Behind each goal of a tabletop foosball game, a catcher must keep the ball until a player picks it out. Zero is the middle of the goal, on the end panel's outer face, at its lower edge.

- The ball is 35 mm across. It comes over a sill 40 mm high, anywhere within ±87 mm.
- A net covers the goal from −111 to 101.5 mm. Seen from the side, it slopes from 7 mm out and 116 up, through 35 out and 84 up, to 58 out and 35 up. It then hangs straight down to 16 up. Its foot must be held against swinging outward.
- The net's end at 101.5 mm is open, and an angled shot must not escape there.
- Two balls should come to rest clear of the net, where fingers can lift them.
- Two 3.5 mm screws enter the panel 15 mm up, at −205 and 115 mm.
- Someone may press on the rim with 100 N.
- It may stand out up to 120 mm.
- Volume: 60,000 a year.

I make this as one ABS moulding with 2.5 mm walls, 61 mm deep and 31 high, from −195 to 105 mm. The net's foot hangs 15 mm below the rim, just inside the front wall, which keeps it from swinging out.

On the long side, 84 mm of tray lies beyond the net. That holds two balls side by side. The floor slopes toward it at 1.5°, so the balls roll there by themselves. The back wall is only 20 mm high, well under the sill, and can't stop a ball on its way in.

At the short end a cheek, 3.5 mm thick at its foot and 2 mm at its top, rises to 88 mm and follows the slope of the net from beneath. It closes the gap to angled shots.

An ear at each end, 5 mm thick, takes a screw. 100 N on the rim, 61 mm out, levers on screws only 15 mm above the lower edge, so with the load near one end, that end's screw is pulled with nearly 400 N. Their hold in the panel is still to be tested. Walls and ears have draft, and side pins form the screw holes.

The model, in CadQuery:

```python
"""Tray."""

import cadquery as cq

END_H = 115
TRAY_OUT, TRAY_H, TRAY_FROM, TRAY_TO = 61, 31, -195, 105
TRAY_WALL, TRAY_DRAFT = 2.5, 0.75
TRAY_BACK_H = 20
TRAY_FLOOR, TRAY_FALL = 9, 1.5  # the floor runs down to the long end, beyond the net
CHEEK, CHEEK_T = [(0, 0), (0, 88), (-24, 88), (-54, TRAY_H), (-54, 0)], 3.5  # closes the tray's short end, under the net
EAR_L, EAR_T, EAR_R, EAR_UP = 20, 5, 12, 15
EAR_HOLE = 4
EAR_YS = (TRAY_FROM - EAR_L / 2, TRAY_TO + EAR_L / 2)
DRAFT = 0.5


def tray_floor():
    """Upper face of the tray's floor."""
    return cq.Workplane("XY", origin=(-TRAY_OUT / 2, (TRAY_FROM + TRAY_TO) / 2, TRAY_FLOOR)).transformed(
        rotate=(TRAY_FALL, 0, 0)
    )


middle, long = (TRAY_FROM + TRAY_TO) / 2, TRAY_TO - TRAY_FROM

room = cq.Sketch().rect(TRAY_OUT - 2 * TRAY_WALL, long - 2 * TRAY_WALL).vertices().fillet(1.5)
upper_room = (
    cq.Workplane("XY", origin=(-TRAY_OUT / 2, middle, TRAY_H))
    .placeSketch(room)
    .extrude(-TRAY_H, taper=TRAY_DRAFT)
    .intersect(tray_floor().rect(2 * TRAY_OUT, 2 * long).extrude(2 * TRAY_H))
    .faces("<Z")
    .edges()
    .fillet(1)
)
lower_room = (
    cq.Workplane("XY", origin=(-TRAY_OUT / 2, middle, 0))
    .placeSketch(room)
    .extrude(TRAY_H, taper=TRAY_DRAFT)
    .intersect(tray_floor().workplane(offset=-TRAY_WALL).rect(2 * TRAY_OUT, 2 * long).extrude(-2 * TRAY_H))
    .faces(">Z")
    .edges()
    .fillet(1)
)

ears = (
    cq.Workplane("XY", origin=(0, middle, 0))
    .rect(2 * EAR_T, long + 2 * EAR_L)
    .extrude(TRAY_H, taper=DRAFT)
    .edges("|X")
    .edges(">Z")
    .fillet(EAR_R)
    .cut(
        cq.Workplane("YZ")
        .pushPoints([(y, EAR_UP) for y in EAR_YS])
        .circle(EAR_HOLE / 2)
        .extrude(2 * EAR_T, both=True)
    )
)

cheek = (
    cq.Workplane("XY", origin=(0, TRAY_TO - TRAY_WALL + CHEEK_T / 2, 0))
    .rect(3 * TRAY_OUT, CHEEK_T)
    .extrude(END_H, taper=DRAFT)
    .intersect(cq.Workplane("XZ").polyline(CHEEK).close().extrude(-long))
)

# the back is low, under the goal's sill
back = (
    cq.Workplane("XY", origin=(0, middle, TRAY_BACK_H))
    .rect(TRAY_OUT, long - 4 * TRAY_WALL)
    .extrude(TRAY_H, taper=-TRAY_DRAFT)
)

tray = (
    cq.Workplane("XY", origin=(0, middle, 0))
    .placeSketch(cq.Sketch().rect(2 * TRAY_OUT, long).vertices().fillet(3))
    .extrude(TRAY_H, taper=TRAY_DRAFT)
    .union(ears)
    .cut(cq.Workplane("XY").box(2 * TRAY_OUT, 2 * long, 4 * TRAY_H, centered=(False, True, True)))
    .cut(upper_room)
    .cut(lower_room)
    .cut(back)
    .union(cheek)
)

result = tray
```
